Please design the piece that ties two servos side by side into one half of a robot's pelvis. One goes on top and one below, 29.5 mm apart. The servo axes stand 37.5 mm apart. Take the point midway between the middle holes of the two facing flange rows, on the flange face, as datum. The rows lie at x ±3.75, each with M2.5 holes at y 0 and ±17; the outer ones have nuts behind them. Raised covers on the cases begin at x ±6.95. Under the lower piece, the hip's yoke turns 5.2 mm from the flange face. Standing on one leg puts 1.5 N·m between the servos, tilting one against the other. We need four a year.

The moment becomes a pull in one strap and a push in the other: 1500 / 29.5 = 51 N. A flat resin print, 2.5 mm thick and 41 mm long, carries that easily. Through its three holes in a row about 82 mm² remains, so the stress is 0.6 MPa.

The width is set by the covers. At 13.2 mm the strap drops between them with 0.35 mm to spare on each side. A rib 2 mm wide and 2 mm high runs along the middle and stiffens the plate. It fits between the two rows of 5 mm screw heads, and its top is 4.5 mm off the flanges, clear of the hip's yoke. All six holes are there, though only the outer four have nuts.

The model, in CadQuery:

```python
"""Pelvis strap. Ties the flanges of a swing servo and a yaw servo together; it lies on z = 0."""

import cadquery as cq

HIP_X, SWING_X = 60.5, 23
MX_ROW = 15
MX_ROWS = (3.7, -13.3, -30.3)
M25_HOLE = 2.7
STRAP_W, STRAP_T, STRAP_END, STRAP_RIB = 13.2, 2.5, 3.5, 2

STRAP_HOLE_X, STRAP_HALF = (HIP_X - SWING_X) / 2 - MX_ROW, MX_ROWS[0] - MX_ROWS[1]

half = STRAP_HALF + STRAP_END
strap = (
    cq.Workplane("XY")
    .box(STRAP_W, 2 * half, STRAP_T, centered=(True, True, False))
    .edges("|Z")
    .fillet(1)
    .faces(">Z")
    .workplane()
    .rarray(2 * STRAP_HOLE_X, STRAP_HALF, 2, 3)
    .hole(M25_HOLE)
)
rib = cq.Workplane("XY", origin=(0, 0, STRAP_T)).rect(STRAP_RIB, 2 * half).extrude(STRAP_RIB)

result = strap.union(rib)
```
